Design the bumper that keeps walls away from one propeller of a toy quadcopter. The propeller turns about z and sweeps a radius of 67.5 mm between z = 16 and 27; +x points away from the aircraft. The bumper mounts on a round pod of 13.5 mm radius, under two lugs whose faces lie at z = 1.2, at radius 16.6 and ±47° from +x. Screws of 1.4 x 6 mm come from below and find their thread above z = 2. The next rotors are 163 mm away, and nothing may pass radius 105 mm or z = 45. Weight costs flight time. A light touch must not reach the blade; a wall at walking pace brings 0.074 J to each of two bumpers. The yearly need is 400,000.

Flight time asks for the lightest frame that still stands off the blade. I use an arc of 116° at radius 88 mm, on the outer side only, since full rings of that size would overlap at 163 mm spacing.

Three oval spokes run out under the blades and rise beyond the tips. They are 2.1 mm wide and taper from 4.2 to 2.8 mm high, as the bending moment falls. The outer two, 47° each way, point at the sides of the square aircraft, where a wall touches first. Balls blunt the ends of the rail.

A 1.2 mm band hugs the pod, and counterbored eyelets leave the screws 3 mm of thread. It is moulded in PP. The parting line follows the middle of spokes and rail, so no slides are needed.

The walking-pace bump is not met. Stopping in the 16 mm before the blade takes 9.3 N, about 75 MPa at a spoke's root, and PP yields near 30. This guard is for light touches.

CAD program (CadQuery, mm):

```python
"""Guard."""

import math
import cadquery as cq

CLEAR = 1.6
CUP_BORE = 3
POD_R = 13.5
LUG_R = 16.6
LUG_FOOT = 1.2
GUARD_R, GUARD_Z, GUARD_SPAN, SPOKE_ANGLE = 88, 28.3, 58, 47
RAIL_ROWS = [(0, 0, 4, 2.9), (12, 0, 4, 2.9), (24, 0, 3.9, 2.8), (36, 0, 3.7, 2.7), (SPOKE_ANGLE, 0, 3.3, 2.6), (GUARD_SPAN, 2, 2.5, 2.2)]  # angle, curl inward, width, height
BALL_D, POST_D, POST_TOP = 5, 3.6, 35
PIP_D, PIP_TOP = 1.6, 30
SPOKE_W, SPOKE_HIGHS = 2.1, (4.2, 4.2, 4.2, 4.1, 3.9, 3.7, 3.4, 3.1, 2.8)  # at even steps from the root
SPOKE_PATH = [(18, -1.1), (38, 1), (54, 3), (68, 6.8), (78, 12.6), (84, 20), (87.4, GUARD_Z)]  # radius, z
BAND_T, BAND_FOOT, EYELET_D, EYELET_SEAT = 1.2, -3.2, 5.6, -1


def tan(degrees):
    return math.tan(math.radians(degrees))


def polar(radius, degrees):
    return radius * math.cos(math.radians(degrees)), radius * math.sin(math.radians(degrees))


def holes(spots, d, z0, z1):
    return cq.Workplane("XY", origin=(0, 0, z0)).pushPoints(spots).circle(d / 2).extrude(z1 - z0)


def lug_spots():
    return [polar(LUG_R, a) for a in (SPOKE_ANGLE, -SPOKE_ANGLE)]


def spoke_line():
    return cq.Edge.makeSpline([cq.Vector(r, 0, z) for r, z in SPOKE_PATH])


def rail_section(angle, curl, width, high):
    """An oval across the guard's rail."""
    across = cq.Plane(origin=(*polar(GUARD_R - curl, angle), GUARD_Z), xDir=(*polar(1, angle), 0), normal=(*polar(1, angle - 90), 0))
    points = [across.toWorldCoords((polar(width / 2, a)[0], polar(high / 2, a)[1])) for a in range(90, 451, 30)]
    return cq.Wire.assembleEdges([
        cq.Edge.makeSpline(half, tangents=[across.xDir * way, across.xDir * -way], parameters=list(range(7)))
        for half, way in ((points[:7], -1), (points[6:], 1))
    ])


sides = (SPOKE_ANGLE, -SPOKE_ANGLE)
path = spoke_line()
sections = []
for k, high in enumerate(SPOKE_HIGHS):
    along = k / (len(SPOKE_HIGHS) - 1)
    plane = cq.Plane(origin=path.positionAt(along), xDir=(0, 1, 0), normal=path.tangentAt(along))
    sections.append(cq.Workplane(plane).ellipse(SPOKE_W / 2, high / 2).val())
spoke = cq.Workplane(obj=cq.Solid.sweep_multi(sections, path))

# rail with a ball at each end, a post in the middle and a pip over each outer spoke
rows = [(-a, *rest) for a, *rest in reversed(RAIL_ROWS[1:])] + RAIL_ROWS
rail = cq.Workplane(obj=cq.Solid.makeLoft([rail_section(*row) for row in rows]))
balls = (
    cq.Workplane("XY", origin=(0, 0, GUARD_Z))
    .pushPoints([polar(GUARD_R - RAIL_ROWS[-1][1], a) for a in (GUARD_SPAN, -GUARD_SPAN)])
    .sphere(BALL_D / 2)
)
post_profile = (
    cq.Sketch()
    .polygon([(0, GUARD_Z), (POST_D / 2, GUARD_Z), (POST_D / 2 - 0.5, POST_TOP), (0, POST_TOP), (0, GUARD_Z)])
    .vertices(cq.selectors.NearestToPointSelector((POST_D / 2 - 0.5, POST_TOP, 0)))
    .fillet(1.1)
    .reset()
)
post = cq.Workplane("XZ", origin=(GUARD_R, 0, 0)).placeSketch(post_profile).revolve(360, (0, 0, 0), (0, 1, 0))
pip_high = PIP_TOP - (GUARD_Z + 0.5)
pips = (
    cq.Workplane("XY", origin=(0, 0, GUARD_Z + 0.5))
    .pushPoints([polar(GUARD_R, a) for a in sides])
    .circle((PIP_D - 0.4) / 2 + pip_high * tan(15))
    .extrude(pip_high, taper=15)
)
part = rail.union(balls).union(post).union(pips)
for a in (0, *sides):
    part = part.union(spoke.rotate((0, 0, 0), (0, 0, 1), a))

# band that hugs the pod, with an eyelet under each lug
band_high = LUG_FOOT - BAND_FOOT
wedge = (
    cq.Workplane("XY", origin=(0, 0, BAND_FOOT))
    .polyline([(0, 0), polar(2 * POD_R, -SPOKE_ANGLE), polar(2 * POD_R, SPOKE_ANGLE)])
    .close()
    .extrude(band_high)
)
middle = (
    cq.Workplane("XY", origin=(LUG_R - 0.5, 0, BAND_FOOT))
    .rect(EYELET_D, SPOKE_W + 1)
    .extrude(band_high)
    .edges("|Z")
    .fillet(0.8)
)
band = (
    cq.Workplane("XY", origin=(0, 0, BAND_FOOT))
    .circle(POD_R + 0.05 + BAND_T)
    .extrude(band_high)
    .intersect(wedge)
    .union(holes(lug_spots(), EYELET_D, BAND_FOOT, LUG_FOOT))
    .union(middle)
    .cut(holes([(0, 0)], 2 * (POD_R + 0.05), BAND_FOOT - 1, LUG_FOOT + 1))
)
part = (
    part.union(band)
    .cut(holes(lug_spots(), CLEAR, BAND_FOOT - 1, LUG_FOOT + 1))
    .cut(holes(lug_spots(), CUP_BORE, BAND_FOOT - 1, EYELET_SEAT))
)

result = part
```
